- Closes the rear of a levelling valve in an air-floated platform, brings in the supply air and backs up the poppet's spring.
- Datum: the valve's rear face. The hole there is threaded M10 x 1, 15 mm deep. Its mouth is 12.5 mm wide for 0.8 mm, for an O-ring 10 x 1, then 10.2 mm wide down to 2 mm.
- The hole's axis is only 8 mm above a steel floor. The part is tightened before the valve is mounted and may stop at any angle.
- Spring: 5.5 mm outside, standing on this part 7.5 mm inside the datum. The poppet's body comes back to 15.8 mm inside, and its 4 mm tail to 12.8 mm.
- Supply comes through soft 4 x 2.5 mm tube, pushed on by hand.
- Air at 0.7 MPa pushes it out with 0.7 x π x 6² = 79 N.
- Own workshops will unscrew it to change seals.
- 900 a year.

Plug, spring seat and hose barb share one axis, so one turned part serves for all three. I make it from 14 mm brass hexagon.

- **Head:** a plain 14 mm hexagon is 16.2 mm over its corners and would strike the floor, 8 mm from the axis. Turned to 15.4 mm it clears by 0.3 mm at any angle and still takes a spanner.
- **Seal:** the head stops metal to metal on the rear face, so the 0.8 mm recess always squeezes the 1 mm O-ring by 20%. A 10 mm collar supports the ring from inside.
- **Threaded end, 13.5 mm long:** it stays 2.3 mm short of the poppet's body. Its thread has ample length for 79 N.
- **Pocket, 6 mm wide and 6 mm deep:** it puts the spring's seat 7.5 mm inside, keeps the spring upright and lets the poppet's tail enter.
- **Barb, 7 mm long:** its 3.4 mm ridge stretches the 2.5 mm bore of the tube. A 1.5 mm hole carries the air.

The model, in OpenSCAD:

```openscad
// Inlet cap.

$fn = 96;

CAP_L = 13.5;
CAP_HEX = 14;
CAP_H = 4;
CAP_POCKET = [6, 6];  // diameter, depth
DUCT_D = 1.5;
BARB_L = 7;
eps = 0.01;

// Outline of a barb for 4 x 2.5 polyurethane tube, rising from z.
function barb(z) = [[1.4, z], [1.4, z + 4], [1.7, z + 4], [1.15, z + BARB_L]];

// M10 x 1; the hexagon's corners are turned to clear the floor
CAP = concat(
    [[4.4, -CAP_L], [5, 0.6 - CAP_L], [5, -2.7], [4.3, -2.7], [4.3, -1.2], [5, -1.2], [5, 0], [7.7, 0],
     [7.7, CAP_H - 0.4], [7, CAP_H]],
    barb(CAP_H)
);

module half_section(outline) {
    polygon(concat([[0, outline[0][1]]], outline, [[0, outline[len(outline) - 1][1]]]));
}

module hexagon(across_flats) {
    circle(r = across_flats / 2 / cos(30), $fn = 6);
}

module hexagon_bar(across_flats) {
    linear_extrude(height = 100, center = true)
        hexagon(across_flats);
}

difference() {
    intersection() {
        rotate_extrude()
            half_section(CAP);
        hexagon_bar(CAP_HEX);
    }
    translate([0, 0, -CAP_L - eps]) {
        cylinder(d = DUCT_D, h = CAP_L + CAP_H + BARB_L + 2 * eps);
        cylinder(d = CAP_POCKET[0], h = CAP_POCKET[1] + eps);
    }
}
```
